Left wall of a router's moving gantry, bolted by four M6 (20 apart, height 7.5) to the end of a cross plate 80 x 15. Heights are from that plate's underside, depths rearward from its middle. Inside it holds two 20 mm guide shafts (depth 73, heights 161 and 267) and, at 73/207, a screw's bearing bridge on two M4 and two 4 mm dowels; outside, on that axis, a NEMA 23 motor whose 25 mm coupling passes through. A rear beam, depth 95 to 105, takes M5 at heights 147, 165, 250 and 277. M3 threads hold a top cover at height 299 and two cleats at depth 52, heights 156.5 and 266.5; M4 threads hold a chain bracket (depth ±14, height 24) and two cable mounts. Bed and chain leave 16 mm for its thickness; a side member passes 10 below the datum. A jammed cutter pushes 680 N sideways at the screw, shared by two walls. 800 a year.

The shafts lie 73 mm behind the middle of the plate that carries the wall, so the outline is swept 60 mm rearward between two straight parts, each 90 wide. It is milled from 6061 plate, 15 thick, which leaves 1 mm of the room.

Sideways is the weak direction. Half of 680 N acts 199.5 mm above the M6 screws. The cross plate's groove leaves 13 mm there, and the four holes, 6.6 wide and for half that depth 11 wide, bring the section modulus from 90 x 13²/6 = 2535 mm³ down to 1400: 340 x 199.5 / 1400 is 48 N/mm² at most, which is low for 6061.

Everything that sets alignment is cut from the inner face in one set-up: the shafts' sockets, 5 deep, the dowel holes, and a groove 2 deep and 15.1 wide that seats the cross plate square. The motor's pilot, 38.2 wide and 3 deep, is on the outer face, and a 28 mm bore clears the coupling. Heads of the M6 screws are sunk, because the chain runs just outside. The upper corners are chamfered, the rear one by 12 for the folded cover.

The part in build123d (millimetres):

```python
"""Left upright. The origin is at the wall's foot, 8 below the cross plate's underside, in the middle of the wall's thickness and of the cross plate's depth; Y runs rearward, Z up, and the inner face looks to +X."""

from build123d import *

RIGHT, LEFT, REAR, FRONT, UP, DOWN = (1, 0, 0), (-1, 0, 0), (0, 1, 0), (0, -1, 0), (0, 0, 1), (0, 0, -1)
BASE_L = 520
PLATE_T = 15
FOOT_H = 18
ANGLE_T = 2
END_Z = FOOT_H + ANGLE_T
GANTRY_Y = 435
Y_SCREW_Z = 55
SOCKET = 5  # depth of the shafts' seats
CROSS_Z = 68
CROSS_SCREW_YS = (-30, -10, 10, 30)
SPAN = 406  # between the uprights
UPRIGHT_W, UPRIGHT_Z, UPRIGHT_TOP = 90, 60, 367
SWEEP, LOW_KNEE_Z, HIGH_KNEE_Z, KNEE_LEDGE = 60, 118, 206, 3
FRONT_CHAMFER, REAR_CHAMFER = 8, 12
UPRIGHT_GROOVE, UPRIGHT_GROOVE_W = 2, PLATE_T + 0.1  # locates the cross plate
BEAM_T = 10
BEAM_SCREW_ZS = (215, 233, 318, 345)
COVER_Y, COVER_T, COVER_Z, COVER_H, COVER_SCREW_PITCH = 481, 2, 210, 139, 110
CLEAT_W = 8
CLEAT_SCREW_PITCH = 14
ROOF_SCREW_Y = 492
UPRIGHT_X = SPAN / 2 + PLATE_T
UPRIGHT_REAR = GANTRY_Y + SWEEP + UPRIGHT_W / 2
HEAD_X = 113
X_SCREW_Y, X_SCREW_Z = 508, 275
X_SHAFT_D, X_SHAFT_ZS = 20, (229, 335)
CARRIAGE_Z = 198
CARRIAGE_TOP = 368
TOP_T, BOTTOM_T = 12, 10
Z_SCREW_Y = 449
Z_REGISTER = 2  # for the upper fixed bearing
SLIDE_Z = 251
SPACER_H = 36
MOTOR_PITCH = 47.14
MOTOR_FLANGE = 5
PILOT_BORE, PILOT_DEPTH = 38.2, 3  # NEMA 23 mount
TIE_T = 1.3
FIXED_W = 6
RETAINER_T = 3
BRIDGE_L = 34
BRIDGE_SCREW_PITCH = 40
BRIDGE_DOWEL = (20, 12)
COUPLING_ROOM = 28
CUP_H = 2 * FIXED_W - Z_REGISTER + RETAINER_T
FLOOR_Z, CEILING_Z = CARRIAGE_Z + BOTTOM_T, CARRIAGE_TOP - TOP_T
Z_SHOULDER = CEILING_Z + Z_REGISTER - 2 * FIXED_W
X_THREAD_L, Y_THREAD_L, Z_THREAD_L = SPAN - BRIDGE_L, BASE_L - 2 * PLATE_T - BRIDGE_L, Z_SHOULDER - FLOOR_Z
CHAIN_RISE = 86
Y_CHAIN_X = -237
X_CHAIN_Y = 565
BRACKET_T = 3
CARRIER_H = 20
CARRIER_SCREW_PITCH = 28
ARM_T = 6
RISER_H = 3
CARRIER_Z = END_Z + CHAIN_RISE
ARM_Z = CARRIAGE_TOP + RISER_H
X_TRAY_Z = ARM_Z + ARM_T - CHAIN_RISE
LINES_W = 14
X_MOUNT_X = -116
Y_MOUNT_Y = 475
EDGE_MOUNT_DROP, EDGE_MOUNT_TURN = 16, 10  # under the left upright's knee
UPRIGHT_MOUNT, BEAM_MOUNT, BASE_MOUNT = (465, 119), (-178, 232), (-120, 64)  # on its outer face, behind the beam, behind the rear plate
LOOM_LANE = (LINES_W + TIE_T) / 2
PITCH = {2: 0.4, 3: 0.5, 4: 0.7, 5: 0.8, 6: 1, 8: 1.25}
CORE = {2: 1.6, 3: 2.5, 4: 3.3, 5: 4.2, 6: 5, 8: 6.8}
CLEAR = {2: 2.4, 3: 3.4, 4: 4.5, 5: 5.5, 6: 6.6, 8: 9}
COUNTERBORE = {3: 6, 4: 8, 5: 10, 6: 11}
SINK = {3: 3.5, 4: 4.5, 5: 6, 6: 6.5}
DOWEL_D, DOWEL_L, DOWEL_DRILL, DOWEL_SLIP = 4, 12, 3.8, 4.05  # ISO 2338 m6: half is pressed into one piece, half slips into the other
SIDES = (-1, 1)
ON = (Align.CENTER, Align.CENTER, Align.MIN)
UNDER = (Align.CENTER, Align.CENTER, Align.MAX)
FLIP = Rot(180, 0, 0)


def frame(origin, x_dir, z_dir):
    return Plane(origin, x_dir, z_dir).location


def facing(way, points):
    """Places on a face that looks that way."""
    return [Plane(p, z_dir=way).location for p in points]


def grid(a, b):
    return [(i * a / 2, j * b / 2) for i in SIDES for j in SIDES]


def sunk(places, depth):
    return [p * Pos(0, 0, -depth) for p in places]


def behind(places, depth):
    """The far ends of through holes, looking the other way."""
    return [p * FLIP for p in sunk(places, depth)]


def on(piece_at, places):
    """Places in the coordinates of the piece that stands at piece_at."""
    return [piece_at.inverse() * p for p in places]


LEFT_UPRIGHT_AT, RIGHT_UPRIGHT_AT = [Pos(s * (SPAN + PLATE_T) / 2, GANTRY_Y, UPRIGHT_Z) for s in SIDES]
COVER_AT = Pos(0, COVER_Y, COVER_Z + COVER_H / 2)
CLEATS_AT = [COVER_AT * Pos(x, COVER_T + CLEAT_W / 2, z) * Rot(0, 180 * (x > 0), 0) for x, z in grid(SPAN - CLEAT_W, COVER_SCREW_PITCH)]
CARRIER_AT = Pos(-UPRIGHT_X, GANTRY_Y, CARRIER_Z)
TOP_AT, BOTTOM_AT, SPACER_AT, SLIDE_AT, CUP_AT = [Pos(HEAD_X, Z_SCREW_Y, z) for z in (CEILING_Z, CARRIAGE_Z, CARRIAGE_TOP, SLIDE_Z, CEILING_Z - CUP_H)]
DRIVES = [frame((SPAN / 2, X_SCREW_Y, X_SCREW_Z), UP, LEFT), frame((0, PLATE_T, Y_SCREW_Z), RIGHT, REAR), frame((HEAD_X, Z_SCREW_Y, Z_SHOULDER), FRONT, DOWN)]
MOTORS = [frame((-UPRIGHT_X, X_SCREW_Y, X_SCREW_Z), REAR, RIGHT), frame((0, BASE_L, Y_SCREW_Z), DOWN, FRONT), SPACER_AT * frame((0, 0, SPACER_H), RIGHT, DOWN)]
FLOAT_BEARINGS = [d * Pos(0, 0, length) for d, length in zip(DRIVES, (X_THREAD_L, Y_THREAD_L, Z_THREAD_L))]
X_SHAFTS = facing(LEFT, [(SPAN / 2, X_SCREW_Y, z) for z in X_SHAFT_ZS])
SWEPT_EDGE = frame((-(SPAN + PLATE_T) / 2, UPRIGHT_REAR, HIGH_KNEE_Z), (0, SWEEP, HIGH_KNEE_Z - LOW_KNEE_Z), (0, HIGH_KNEE_Z - LOW_KNEE_Z, -SWEEP))
MOUNTS = {  # each looks along its bundle
    "edge": SWEPT_EDGE * Pos(-EDGE_MOUNT_DROP, 0, 0) * Rot(0, 0, EDGE_MOUNT_TURN),
    "upright": frame((-UPRIGHT_X, *UPRIGHT_MOUNT), FRONT, LEFT), "beam": frame((BEAM_MOUNT[0], UPRIGHT_REAR, BEAM_MOUNT[1]), UP, REAR),
    "x_tray": Pos(X_MOUNT_X, X_CHAIN_Y - LOOM_LANE, X_TRAY_Z), "y_tray": frame((Y_CHAIN_X + LOOM_LANE, Y_MOUNT_Y, END_Z), FRONT, UP),
    "rear": frame((BASE_MOUNT[0], BASE_L, BASE_MOUNT[1]), RIGHT, REAR)}
X_SHAFT_SCREWS = [*behind(X_SHAFTS, PLATE_T), *sunk(X_SHAFTS, -SPAN - PLATE_T)]
UPRIGHT_SCREWS = [p for s in SIDES for p in facing((s, 0, 0), [(s * UPRIGHT_X, GANTRY_Y + y, CROSS_Z + PLATE_T / 2) for y in CROSS_SCREW_YS])]
BEAM_SCREWS = [p for s in SIDES for p in facing((s, 0, 0), [(s * UPRIGHT_X, UPRIGHT_REAR - BEAM_T / 2, z) for z in BEAM_SCREW_ZS])]
CLEAT_SCREWS = [c * p for c in CLEATS_AT for p in facing(RIGHT, [(CLEAT_W / 2, 0, s * CLEAT_SCREW_PITCH / 2) for s in SIDES])]
ROOF_SCREWS = [Pos(s * (SPAN + PLATE_T) / 2, ROOF_SCREW_Y, UPRIGHT_TOP + COVER_T) for s in SIDES]
CARRIER_SCREWS = [CARRIER_AT * p for p in facing(LEFT, [(-BRACKET_T, s * CARRIER_SCREW_PITCH / 2, 6 - CARRIER_H) for s in SIDES])]
MOTOR_SCREWS = [m * Pos(x, y, -MOTOR_FLANGE) * FLIP for m in MOTORS for x, y in grid(MOTOR_PITCH, MOTOR_PITCH)]
BRIDGE_SCREWS = [b * Pos(s * BRIDGE_SCREW_PITCH / 2, 0, 0) * FLIP for b in FLOAT_BEARINGS[:2] for s in SIDES]
BRIDGE_DOWELS = [b * Rot(0, 0, turn) * Pos(*BRIDGE_DOWEL, BRIDGE_L) for b in FLOAT_BEARINGS[:2] for turn in (0, 180)]


def bore(d, depth, places):
    with Locations(*places):
        Cylinder(d / 2, depth, align=UNDER, mode=Mode.SUBTRACT)


def seat(d, depth, places, lead=0.5):
    """A bore with a lead-in."""
    bore(d, depth, places)
    with Locations(*places):
        Cone(d / 2, d / 2 + lead, lead, align=UNDER, mode=Mode.SUBTRACT)


def drilled(d, depth, places):
    """A blind hole that ends in the drill's point."""
    bore(d, depth, places)
    with Locations(*behind(places, depth)):
        Cone(d / 2, 0, 0.3 * d, align=ON, mode=Mode.SUBTRACT)


def tapped(m, depth, places):
    drilled(CORE[m], depth + 2 * PITCH[m], places)
    bore(m, depth, places)


def dowelled(places, d=DOWEL_D):
    """Blind holes, reamed H7."""
    drilled(DOWEL_DRILL, DOWEL_L / 2 + 2, places)
    seat(d, DOWEL_L / 2 + 1, places, 0.3)


def counterbored(m, depth, places, sink=None):
    bore(CLEAR[m], depth, places)
    bore(COUNTERBORE[m], sink or SINK[m], places)


def motor_seat(piece_at, axis):
    mouth = on(piece_at, [MOTORS[axis] * FLIP])
    seat(PILOT_BORE, PILOT_DEPTH, mouth)  # NEMA 23
    bore(COUPLING_ROOM, PLATE_T, mouth)
    bore(5, PLATE_T, on(piece_at, sunk(MOTOR_SCREWS[4 * axis:4 * axis + 4], MOTOR_FLANGE)))
    tapped(4, 8.5, on(piece_at, sunk(BRIDGE_SCREWS[2 * axis:2 * axis + 2], BRIDGE_L)))
    dowelled(on(piece_at, behind(BRIDGE_DOWELS[2 * axis:2 * axis + 2], 0)), DOWEL_SLIP)


def upright():
    """What both uprights have, as the left one has it."""
    at, half = LEFT_UPRIGHT_AT, UPRIGHT_W / 2
    low, high, top = LOW_KNEE_Z - UPRIGHT_Z, HIGH_KNEE_Z - UPRIGHT_Z, UPRIGHT_TOP - UPRIGHT_Z
    with BuildPart() as plate:
        with BuildSketch(Plane.YZ) as outline:
            Polygon((-half, 0), (half, 0), (half, low), (SWEEP + half, high), (SWEEP + half, top - REAR_CHAMFER), (SWEEP + half - REAR_CHAMFER, top),
                    (SWEEP - half + FRONT_CHAMFER, top), (SWEEP - half, top - FRONT_CHAMFER), (SWEEP - half, high), (SWEEP - half - 2 * KNEE_LEDGE, high), (-half, low), align=None)
            fillet([outline.vertices().sort_by_distance(corner)[0] for corner in ((half, low, 0), (SWEEP - half, high, 0))], KNEE_LEDGE + 0.5)
        extrude(amount=PLATE_T / 2, both=True)
        with Locations((PLATE_T / 2, 0, CROSS_Z + PLATE_T - UPRIGHT_Z)):
            Box(2 * UPRIGHT_GROOVE, UPRIGHT_W, UPRIGHT_GROOVE_W, align=UNDER, mode=Mode.SUBTRACT)
        seat(X_SHAFT_D, SOCKET, on(at, behind(X_SHAFT_SCREWS[2:], PLATE_T)))
        counterbored(6, PLATE_T, on(at, UPRIGHT_SCREWS[:4] + X_SHAFT_SCREWS[2:]))
        bore(CLEAR[5], PLATE_T, on(at, BEAM_SCREWS[:4]))
        tapped(3, 9, on(at, sunk(CLEAT_SCREWS[:4], CLEAT_W)))
        tapped(3, 7.5, on(at, sunk(ROOF_SCREWS[:1], COVER_T)))
    return plate.part


with BuildPart() as plate:
    add(upright())
    motor_seat(LEFT_UPRIGHT_AT, 0)
    tapped(4, 8, on(LEFT_UPRIGHT_AT, sunk(CARRIER_SCREWS, BRACKET_T)))
    tapped(4, 9, on(LEFT_UPRIGHT_AT, [MOUNTS["edge"], MOUNTS["upright"]]))

result = plate.part
```
